Design the cutting blade for a small robotic mower. It swings freely on a 5 mm shoulder, 1.1 mm long, under a disc that turns at 3,000 rpm. The shoulder is 55 mm from the disc's axis, and the tip must sweep a circle of 90 mm radius; guard pegs begin at 103 mm. The screw head below is 9.5 mm across. On hitting a stone the blade should fold back and carry little energy. It works in wet grass all season, and owners will want more than one life from it before buying a new set. The mower holds three, which makes 60,000 a year for new machines.

The tip has to be 35 mm from the pivot. With 10 mm behind the hole the blade is 45 mm long, and a second hole 25 mm from the first makes it symmetrical. Turned end for end, it offers a fresh end and the opposite edge.

At 18 mm wide and 0.8 mm thick it leaves 0.3 mm of play on the shoulder and weighs about 4.1 g. Its centre runs at 67.5 mm radius, so it pulls 27 N on the pivot. Through the hole about 8.5 mm² of steel remains, at 3 MPa, so strength doesn't set the size; low mass and edge life do. The 5.2 mm holes let it swing freely.

420 stainless resists wet grass and can be hardened. The blank is pierced and sheared from strip of its own width, hardened, and then ground to 20 degrees along both long edges.

The model, in CadQuery:

```python
"""Blade."""

import math
import cadquery as cq

BLADE = (45, 18, 0.8)
BLADE_HOLES = 25
BLADE_HOLE_D = 5.2
BLADE_BEVEL = 20


def slope(degrees):
    return math.tan(math.radians(degrees))


BLADE_HEEL = (BLADE[0] - BLADE_HOLES) / 2

long, wide, thick = BLADE
back = wide / 2 - thick / slope(BLADE_BEVEL)
blade = (
    cq.Workplane("YZ")
    .workplane(offset=-BLADE_HEEL)
    .polyline([(-wide / 2, 0), (wide / 2, 0), (back, thick), (-back, thick)])
    .close()
    .extrude(long)
)
holes = (
    cq.Workplane("XY")
    .pushPoints([(0, 0), (BLADE_HOLES, 0)])
    .circle(BLADE_HOLE_D / 2)
    .extrude(thick, both=True)
)

result = blade.cut(holes)
```
